A stiffener is needed under the arm that joins a small dumper's frame to its track beam. Take y from the machine's centre line and z from the ground. The arm's 1 mm bottom sheet runs level at z 30 out to y 33.5, bends down with an inside radius of 1 mm, and falls straight to y 43.5, z 23, where it meets the beam. A roller bracket fills the space below z 22 from y 39 outward. The arm carries up to 30 N upward at y 48.5, and is most stressed near y 36. Two stiffeners stand side by side under each of two arms, in damp sand; at 200 machines a year that makes 800.

The arm is most stressed just beyond the frame, so that is where depth helps most. The rib is a thin blade of 1 mm stainless 304, laser-cut and welded on edge under the bottom sheet.

Its upper edge follows the sheet from y 31.5 to the beam. The corner at the bend has a radius of 1.2 mm, so it seats without riding on the 1 mm bend. Its lower edge is flat at z 22 from y 37 outward, which is as low as the roller bracket allows, and then runs up to the frame.

At y 35.8 the blade reaches 4.6 mm below the sheet, and at y 37 it is deepest, at 5.55 mm. From there it tapers to 1 mm at the beam, since the bending moment falls that way too.

CAD program (build123d, mm):

```python
"""Outrigger rib, drawn flat: its x is the machine's y, its y is the height above the ground, and its z runs through the blade's thickness."""

from math import acos, sin, tan
from build123d import *

SHEET = 1
THICK = 2
GAUGE = 97
BEAM_W = 10
BEAM_H = 8
BEAM_Z = 26
BEAM_BOTTOM = BEAM_Z - BEAM_H / 2
FRAME_Y = 31.5
FRAME_Z = (30, 42)
FRAME_OUT = FRAME_Y + THICK


def rounded(before, corner, after):
    """The corner itself, or start, middle and end of the arc that rounds it."""
    point = Vector(corner[:2])
    if len(corner) == 2:
        return [point]
    back, on = (Vector(before[:2]) - point).normalized(), (Vector(after[:2]) - point).normalized()
    half, radius = acos(back.dot(on)) / 2, corner[2]
    return [point + back * (radius / tan(half)), point + (back + on).normalized() * (radius / sin(half) - radius), point + on * (radius / tan(half))]


class Outline(BaseSketchObject):
    """A polygon through (u, v), or (u, v, radius) where the corner is rounded."""

    def __init__(self, points, mode=Mode.ADD):
        turning = sum(a[0] * b[1] - a[1] * b[0] for a, b in zip(points, [*points[1:], points[0]]))
        ring = list(points if turning > 0 else points[::-1])
        corners = [rounded(a, b, c) for a, b, c in zip(ring[-1:] + ring, ring, ring[1:] + ring[:1])]
        edges = []
        for corner, following in zip(corners, corners[1:] + corners[:1]):
            if len(corner) > 1:
                edges.append(Edge.make_three_point_arc(*corner))
            if (following[0] - corner[-1]).length > 1e-6:
                edges.append(Edge.make_line(corner[-1], following[0]))
        super().__init__(Face(Wire(edges)), mode=mode)


BEAM_IN = (GAUGE - BEAM_W) / 2
points = [(FRAME_OUT - 2, FRAME_Z[0]), (FRAME_OUT, FRAME_Z[0], 1.2), (BEAM_IN, BEAM_BOTTOM + 1), (BEAM_IN, BEAM_BOTTOM), (37, BEAM_BOTTOM)]
thickness = SHEET
holes = ()

with BuildPart() as part:
    with BuildSketch():
        Outline(points)
        for u, v, d in holes:
            with Locations((u, v)):
                Circle(d / 2, mode=Mode.SUBTRACT)
    extrude(amount=thickness / 2, both=True)

result = part.part
```
